- Floor of a small motorised wedge lift; 150 a year, indoors.
- Datum: underside z = 0, x and y from the lift's centre, motor toward -y.
- Bolts down into M6 threads at (±62.5, ±25); some users have them at (±62.5, ±62.5).
- Two fixed rails, 8.3 x 8 x 100: undersides z = 7, outer sides x = ±50, centred on y = -13.5. M4 threads at x = ±46.5, 12.5 and 37.5 either side of centre. The -x rail is pushed inward for preload.
- Between them the wedge's rails run down to z = 7, y -94.7 to 66.7.
- On z = 12: walls, M3 threads (±46, ±71), (±18, 71); cover, M2.5 threads (±46.5, -93 and -119); bearing block, M4 holes (±26.5, -99.5 and -109), 1.7 kN along y at z = 34 at a stall.
- Motor plate on y = -126: M5 holes x = ±35, z = 6.5.
- Sensor board, 74 x 9, on a 79 x 27 x 2.5 hatch from below, both centred on (17.5, -28.5); M2.5 screws at (26.5, 0), (8.5, -57). The board's leads run toward the motor at x = 17.5, under the bearing block, and rise at y = -119.

Everything in the lift lines up from this piece, so I mill it from 12 mm 6061-T6 plate in four set-ups: a 150 mm square with a 100 mm wide tongue out to the motor plate.

The rails sit in a pocket whose walls, 5 mm high, back them sideways. Under the rails 7 mm is left. The screw heads sink 3 mm into that from below, and 4 mm holds them. Between the rails the floor drops to 6 mm, 1 mm clear of the wedge.

On the -x side the pocket is 0.3 mm wider, and three M3 set screws push the rail across. Ø3.4 access holes lead to them from the edge, so only the last 7 mm is threaded. The head of the M6 bolt at (-62.5, 25) blocks the hole at y = 24, so the preload is set before the lift is bolted down.

Counterbored slots take the M6 bolts at ±25, and corner holes serve the other pattern. At a stall the thrust acts 22 mm above the base and tips the block, which pulls on its four M4 screws, so their threads run through the full 12 mm. The hatch lies in a 3 mm recess, with a slot above it for the board.

The model, in build123d:

```python
"""Lift base."""

from dataclasses import dataclass
from math import radians, tan
from build123d import *

X, Y, Z = Vector(1, 0, 0), Vector(0, 1, 0), Vector(0, 0, 1)
PITCH = {2: 0.4, 2.5: 0.45, 3: 0.5, 4: 0.7, 5: 0.8, 6: 1}
CORE = {2: 1.6, 2.5: 2.05, 3: 2.5, 4: 3.3, 5: 4.2, 6: 5}
CLEARANCE = {2: 2.4, 2.5: 2.9, 3: 3.4, 4: 4.5, 5: 5.5, 6: 6.6}
COUNTERBORE = {2.5: 5, 3: 6, 4: 7.5, 5: 9.5, 6: 11}
BUTTON_BORE = 8
POINT = 0.5 / tan(radians(59))  # a drill point's length over its diameter
EDGE = 0.6
RELIEF = 0.5
GUIDE_HALF = 9
RAIL_PITCH = 25
RAIL_HOLE = 5.5
PRELOAD_GAP = 0.3
WEDGE_RAIL = 100
BOARD_ENDS = (-33.5, 40.5)
HATCH = ((-36, 43), 27)
HATCH_SCREWS = ((-25, 9), (32, -9))
HATCH_SLOT = (11, 1.5)
LIFT_BOLTS = 125
LIFT = 150
LIFT_R = 5
LIFT_BASE_T = 12
WALL_T = 8
HOUSING_X = 50
HOUSING_Y = -126
PLATE_SCREWS = (35, 6.5)
SLOT_L = 50
BOLT_SINK = 7.5
RAIL_SHIFT = 27
FLOOR_Z = 6
SEAT_Z = 7
LEVEL_GUIDE = 41
WEDGE_Y = (-90.5, 9.5)
WALL_SCREWS = (46, 18)
PRELOAD_SCREWS = (-37.5, 0, 37.5)
SUPPORT_SCREWS = (26.5, (-99.5, -109))
HOOD_SCREWS = (46.5, (-93, -119))
POCKET_FRONT, SEAT_BACK, POCKET_R, LIFT_BOARD, CABLE_GROOVE = -96, 42, 3.5, (17.5, -25, 3), (7, -123)
WEDGE_MID = sum(WEDGE_Y) / 2
INSIDE_Y = LIFT / 2 - WALL_T
LEVEL_Y = WEDGE_MID + RAIL_SHIFT


def block(x, y, z, r=0, mode=Mode.ADD):
    """A block between the limits x, y and z, with upright corners of radius r."""
    with BuildSketch(Plane.XY.offset(min(z))) as plan:
        with Locations((sum(x) / 2, sum(y) / 2)):
            Rectangle(abs(x[1] - x[0]), abs(y[1] - y[0]))
        if r:
            fillet(plan.vertices(), r)
    extrude(plan.sketch, abs(z[1] - z[0]), mode=mode)


def both(half):
    return -half, half


def pairs(half_x, half_y):
    return [(x, y) for x in both(half_x) for y in both(half_y)]


def section(points):
    """The half section through (diameter, z) points."""
    return Face(Wire.make_polygon([(d / 2, 0, z) for d, z in points]))


def outer_edges(part, axis, end):
    return part.faces().sort_by(axis)[end].outer_wire().edges()


@dataclass(frozen=True)
class Holes:
    """Holes of one kind: their mouths, the way in, and the full diameter's depth."""
    name: str
    kind: str  # tap, drill, ream or bore
    d: float
    mouths: list
    into: Vector
    depth: float
    through: bool = True
    head: tuple = ()  # counterbore: diameter, depth
    sink: float = 0  # countersink's diameter

    @property
    def drilled(self):
        """The drill's diameter, and how deep its full diameter goes."""
        if self.kind == "tap":
            return CORE[self.d], self.depth + (0 if self.through else 1.5 * PITCH[self.d] + 0.1)
        if self.kind == "ream":
            return round(self.d - 0.2, 1), self.depth + (0 if self.through else 0.6)
        return self.d, self.depth

    def cutter(self):
        d, depth = self.drilled
        if self.head:
            mouth = [(self.head[0], 0), self.head, (self.d, self.head[1])]
        else:
            mouth = [(self.sink, 0), (self.d, (self.sink - self.d) / 2)] if self.sink else [(self.d, 0)]
        end = [(0, self.depth)]
        if not self.through and self.kind != "bore":
            end = [(d, self.depth), (d, depth)] * (d != self.d) + [(0, depth + POINT * d)]
        return Solid.revolve(section([(0, 0), *mouth, (self.d, self.depth), *end]), 360, Axis.Z)

    def seats(self, depth=None):
        """Where the screws' heads bear, or what stands so deep in the holes."""
        depth = (self.head[1] if self.head else 0) if depth is None else depth
        return [Plane(Vector(p) + self.into * depth, z_dir=-self.into).location for p in self.mouths]


def tapped(name, m, mouths, into, depth, through=False):
    return Holes(name, "tap", m, mouths, into, depth, through)


def clearing(name, m, mouths, into, depth, sunk=0, head=0):
    return Holes(name, "drill", CLEARANCE[m], mouths, into, depth, head=(head or COUNTERBORE[m], sunk) if sunk else ())


def drilled(name, d, mouths, into, depth, through=True):
    return Holes(name, "drill", d, mouths, into, depth, through)


def table(*holes):
    return {h.name: h for h in holes}


def drill(holes):
    for h in holes.values():
        add([Plane(p, z_dir=h.into) * h.cutter() for p in h.mouths], mode=Mode.SUBTRACT)


def rail_holes(length):
    return [RAIL_PITCH * (k + 0.5) - length / 2 for k in range(length // RAIL_PITCH)]


LEVEL_OUT = LEVEL_GUIDE + GUIDE_HALF
LEVEL_PRELOAD = [(-LIFT / 2, LEVEL_Y + y, SEAT_Z + 2.4) for y in PRELOAD_SCREWS]
LIFT_BASE_HOLES = table(
    clearing("bolts", 6, [(x, y, LIFT_BASE_T) for x, y in pairs(LIFT_BOLTS / 2, LIFT_BOLTS / 2)], -Z, LIFT_BASE_T, BOLT_SINK),
    tapped("bearing block", 4, [(x, y, LIFT_BASE_T) for x in both(SUPPORT_SCREWS[0]) for y in SUPPORT_SCREWS[1]], -Z, LIFT_BASE_T, True),
    tapped("hatch", 2.5, [(LIFT_BOARD[0] + y, LIFT_BOARD[1] - x, FLOOR_Z) for x, y in HATCH_SCREWS], -Z, FLOOR_Z - LIFT_BOARD[2], True),
    clearing("rail screws", 4, [(x, LEVEL_Y + y, 0) for x in both(LEVEL_GUIDE + RAIL_HOLE) for y in rail_holes(WEDGE_RAIL)], Z, SEAT_Z, 3, BUTTON_BORE),
    clearing("walls", 3, [(x, y, 0) for x, y in pairs(WALL_SCREWS[0], LIFT / 2 - WALL_T / 2)] + [(x, LIFT / 2 - WALL_T / 2, 0) for x in both(WALL_SCREWS[1])], Z, LIFT_BASE_T, 5),
    clearing("cover", 2.5, [(x, y, 0) for x in both(HOOD_SCREWS[0]) for y in HOOD_SCREWS[1]], Z, LIFT_BASE_T, 5),
    tapped("motor plate", 5, [(x, HOUSING_Y, PLATE_SCREWS[1]) for x in both(PLATE_SCREWS[0])], Y, 9.6),
    drilled("preload access", CLEARANCE[3], LEVEL_PRELOAD, X, 17.5, False),
    tapped("preload", 3, LEVEL_PRELOAD, X, LIFT / 2 - LEVEL_OUT - PRELOAD_GAP, True))

with BuildPart() as base:
    with BuildSketch() as plan:
        RectangleRounded(LIFT, LIFT, LIFT_R)
        Rectangle(2 * HOUSING_X, -HOUSING_Y, align=(Align.CENTER, Align.MAX))
        fillet([v for v in plan.vertices() if abs(abs(v.X) - HOUSING_X) < 0.01 and v.Y > HOUSING_Y + 1], 3.5)
    extrude(amount=LIFT_BASE_T)
    chamfer(outer_edges(base, Axis.Z, -1) + outer_edges(base, Axis.Z, 0), EDGE)
    block((-LEVEL_OUT - PRELOAD_GAP, LEVEL_OUT), (-INSIDE_Y, SEAT_BACK), (SEAT_Z, LIFT_BASE_T), POCKET_R, Mode.SUBTRACT)
    block(both(LEVEL_GUIDE + RELIEF), (POCKET_FRONT, INSIDE_Y + RELIEF), (FLOOR_Z, LIFT_BASE_T), POCKET_R, Mode.SUBTRACT)
    block([LIFT_BOARD[0] + x for x in both(CABLE_GROOVE[0] / 2)], (CABLE_GROOVE[1], 0), (FLOOR_Z, LIFT_BASE_T), 3.2, Mode.SUBTRACT)
    for (wide, spare), ends, top in ((HATCH_SLOT, BOARD_ENDS, LIFT_BASE_T), ((HATCH[1] + 2 * RELIEF, RELIEF), HATCH[0], LIFT_BOARD[2])):
        block([LIFT_BOARD[0] + x for x in both(wide / 2)], (LIFT_BOARD[1] - ends[1] - spare, LIFT_BOARD[1] - ends[0] + spare), (0, top), 3.2, Mode.SUBTRACT)
    for wide, depth in ((COUNTERBORE[6], BOLT_SINK), (CLEARANCE[6], LIFT_BASE_T)):
        with BuildSketch(Plane.XY.offset(LIFT_BASE_T)):
            with GridLocations(LIFT_BOLTS, 0, 2, 1):
                SlotCenterToCenter(SLOT_L, wide, rotation=90)
        extrude(amount=-depth, mode=Mode.SUBTRACT)
    drill(LIFT_BASE_HOLES)

result = base.part
```
